One bolt holds the freehub core in a bicycle hub's aluminium shell. Drive torque passes through keys beside it, so it only clamps. Distances are from the face under its head.

- The shell's web is 4 mm thick with a 16.5 mm hole.
- The core's M16 × 1 thread starts at 4.5 mm and is 18 mm long.
- The bolt goes in, and is tightened, down a 23 mm bore 35 mm long.
- A 12 mm axle passes right through it and must not touch.
- Tightening torque 45 N·m.
- The web is 6061-T6, with a yield of about 275 MPa.
- 50,000 a year.

45 N·m on an M16 thread clamps with about 14 kN. The 12 mm axle asks for a 12.5 mm hole, which leaves 49 mm² at the thread root, so the pull is about 290 MPa. Bolt steel 23MnB4, hardened to 32 HRC and zinc plated, carries that together with the tightening twist.

The head is 21.5 mm across to pass the 23 mm bore, and puts about 110 MPa on the aluminium. With no room round it for a spanner, it has a socket: 14 mm across flats, wider than the hole so that the key still finds full corners, and 6.5 mm deep in a 9 mm head.

The shank is 21 mm long, 16.5 mm of it in the core. The thread stops 2 mm short of the head, inside the web, which suits rolling. Cold heading forms head and socket together, and the hole is drilled afterwards.

CAD program (CadQuery, mm):

```python
"""Hollow bolt."""

import math

import cadquery as cq

EDGE = 0.3  # edge break
LEAD_IN = 0.7  # chamfer at the start of a thread
CORE_BORE = 12.5
BOLT_D = 16
BOLT_L = 21
HEAD_D, HEAD_L, HEX_AF, HEX_DEPTH = 21.5, 9, 14, 6.5


shank = (
    cq.Workplane("XY")
    .circle(BOLT_D / 2)
    .extrude(-BOLT_L)
    .faces("<Z")
    .chamfer(LEAD_IN)
)

head = (
    cq.Workplane("XY")
    .circle(HEAD_D / 2)
    .extrude(HEAD_L)
    .edges("<Z")
    .fillet(EDGE)
    .edges(">Z")
    .fillet(0.5)
)

hex_socket = (
    cq.Workplane("XY", origin=(0, 0, HEAD_L))
    .polygon(6, HEX_AF / math.cos(math.pi / 6))
    .extrude(-HEX_DEPTH)
)

bolt = (
    head.union(shank)
    .cut(hex_socket)
    .faces(">Z")
    .workplane(origin=(0, 0, HEAD_L))
    .hole(CORE_BORE)
)

result = bolt
```
